Air in our floor robot must get from the dust bin to the fan, and from the fan toward the left flank. Design the channel body; a lid 1.8 thick closes it from above. The lid also carries the main board: its screw boss, 6 across at (26, −52), hangs down into the intake to z 53.5. Datum: floor under the robot's middle, front −y, left +x, mm.

- Fan: top face z 43, with 3 mm foam on it. Inlet 28 across at (38, −68), outlet 19 across at (65, −41).
- Bin: its air port is 62 wide, z 53.5 to 59.5, centred on x 0. The foam round it ends at y 30 when free.
- Bin hinges fill y > 21 beyond x 55.
- Posts for 2.9 screws, tops at z 57.7: (−19, −3), (52, 3), (45, −104).
- The main board's underside is at z 64.

Suction reaches 3,500 Pa. Leaks between the two streams cost cleaning power. 500,000 a year.

I make it a shallow tray that is open at the top. Both channels then draw straight out of a simple mould, in ABS, and one lid closes them.

The tray's underside lies at z 45, so it squeezes the fan's foam from 3 to 2. With a 1.8 floor and the rim at z 59.7 the channels are 12.9 deep, and the lid's plate still clears the board by 2.5.

The intake is at least 38 wide: 38 × 12.9 = 490 mm². Less the lid's boss, 6 × 6.2 = 37 mm², it keeps 453 mm², more than the bin's port with 62 × 6 = 372 mm². It widens to the port and ends at y 31.2, which presses 1.2 into the bin's foam. The exhaust is about 20 wide, or 258 mm², a little less than the fan's outlet with 284 mm². It stops at y 20, ahead of the hinge.

Each channel has its own 1.9 walls, so two walls and a gap part the streams, and a web joins them. Three ears, 2 thick, lie on the posts, and a rib stiffens the long front one.

CAD program (build123d, mm):

```python
"""Duct."""

import math
from build123d import *

DRAFT, FINE_DRAFT = 0.7, 0.55
CLEAR = 3.2


def toward(start, length, angle):
    return start[0] + length * math.cos(math.radians(angle)), start[1] + length * math.sin(math.radians(angle))


FAN_AT = (38, -68)
FAN_INLET = 30
FAN_OUTLET = (27, 27)
FAN_OUTLET_D = 19
DUCT_Z = (45, 59.7)
DUCT_EARS = [(-19, -3), (52, 3), (45, -104)]
DUCT_EAR_Z = 57.7
AIR_PORT = (31, 53.5, 59.5)
PORT_GAP = 2.8
BOARD_Z = 64
BIN_FRONT = 34
HINGE_Y = 24


def polygon(points, r=0):
    """An outline through (x, y) or (x, y, corner radius)."""
    face = Face(Wire.make_polygon([p[:2] for p in points]))
    radii = {p[:2]: p[2] if len(p) > 2 else r for p in points}
    for radius in sorted(set(radii.values()) - {0}):
        corners = [v for v in face.vertices() if any(size == radius and math.dist(at, (v.X, v.Y)) < 1e-5 for at, size in radii.items())]
        face = face.fillet_2d(radius, corners)
    return face if face.normal_at().Z > 0 else -face


def hull(circles, grow=0):
    """The outline of a band drawn round circles (x, y, radius)."""
    circles = [(x, y, r + grow) for x, y, r in circles]
    turns = [math.radians(k / 4 + 0.1) for k in range(1440)]
    outer = [max(circles, key=lambda c: c[0] * math.cos(t) + c[1] * math.sin(t) + c[2]) for t in turns]
    ring = [c for k, c in enumerate(outer) if c != outer[k - 1]]
    pairs = list(zip(ring, ring[1:] + ring[:1]))
    normals = [math.degrees(math.atan2(b[1] - a[1], b[0] - a[0]) - math.acos((a[2] - b[2]) / math.dist(a[:2], b[:2]))) for a, b in pairs]
    edges = []
    for (a, b), before, after in zip(pairs, normals[-1:] + normals, normals):
        edges.append(Edge.make_three_point_arc(*(toward(a, a[2], t) for t in (before, before + (after - before) % 360 / 2, after))))
        edges.append(Edge.make_line(toward(a, a[2], after), toward(b, b[2], after)))
    return Face(Wire(edges))


def slot(a, b, width):
    return hull([(*a, width / 2), (*b, width / 2)])


def prism(outline, z0, z1, draft=DRAFT, plane=Plane.XY):
    """The outline at z0, drawn to z1; it narrows on the way by the draft."""
    way = Vector(0, 0, math.copysign(1, z1 - z0))
    solid = Solid.extrude(outline.moved(Location((0, 0, z0))), way * abs(z1 - z0))
    if draft:
        walls = [face for face in solid.faces() if abs(face.normal_at().Z) < 0.5]
        solid = solid.draft(walls, Plane((0, 0, z0), z_dir=way), draft)
    return solid.moved(plane.location)


def turned(profile, r=0):
    """A profile of (radius, z) or (radius, z, corner radius), turned about z."""
    return Solid.revolve(polygon(profile, r).moved(Plane.XZ.location), 360, Axis.Z)


def pad(outline, z0, z1, draft=DRAFT, plane=Plane.XY):
    add(prism(outline, z0, z1, draft, plane))


def cut(*solids):
    add(list(solids), mode=Mode.SUBTRACT)


def holes(d, spots, z0, z1, draft=0, lead=0):
    """Round holes from their mouths at z0 to z1, with a lead-in chamfer."""
    way, r = math.copysign(1, z1 - z0), d / 2
    mouth = [(r + lead, z0), (r, z0 + way * lead)] if lead else [(r, z0)]
    hole = turned([(0, z0), *mouth, (r - abs(z1 - z0) * math.tan(math.radians(draft)), z1), (0, z1)])
    cut(*[hole.moved(Location(spot)) for spot in spots])


def fan_spot(spot):
    return FAN_AT[0] + spot[0], FAN_AT[1] + spot[1]


def duct_channels(grow):
    """Intake from the bin to the fan, and exhaust from the fan toward the left flank."""
    mouth = AIR_PORT[0]
    return [hull([(*FAN_AT, 19), (12, 0, 21)], grow), hull([(12, 0, 21), (3 - mouth, 26, 3), (mouth - 3, 26, 3), (3 - mouth, 45, 3), (mouth - 3, 45, 3)], grow),
            hull([(*fan_spot(FAN_OUTLET), 10.5), (81, 18, 10), (84, 45, 10)], grow)]


def duct_web():
    return polygon([FAN_AT, fan_spot(FAN_OUTLET), (72, -8), (20, -8)])


def duct_ends():
    return prism(polygon([(-99, BIN_FRONT - PORT_GAP), (42, BIN_FRONT - PORT_GAP), (47, HINGE_Y - 4), (120, HINGE_Y - 4), (120, 99), (-99, 99)]), DUCT_Z[0] - 0.5, BOARD_Z, FINE_DRAFT)


bottom, top = DUCT_Z
with BuildPart() as duct:
    add([prism(plan, top, bottom) for plan in duct_channels(1.9)])
    for ear, root in zip(DUCT_EARS, ((0, 0, 7), (72, 0, 7), (*FAN_AT, 15))):
        pad(hull([(*ear, 3.8), root]), DUCT_EAR_Z, top, 0)
    pad(slot(FAN_AT, (DUCT_EARS[2][0] - 1, DUCT_EARS[2][1] + 5.2), 1.6), DUCT_EAR_Z, bottom + 4)
    pad(duct_web(), DUCT_EAR_Z, top, 0)
    cut(*[prism(plan, top, bottom + 1.8) for plan in duct_channels(0)])
    cut(duct_ends())
    holes(FAN_INLET, [FAN_AT], bottom, bottom + 3)
    holes(FAN_OUTLET_D, [fan_spot(FAN_OUTLET)], bottom, bottom + 3)
    holes(CLEAR, DUCT_EARS, DUCT_EAR_Z, top)

result = duct.part
```
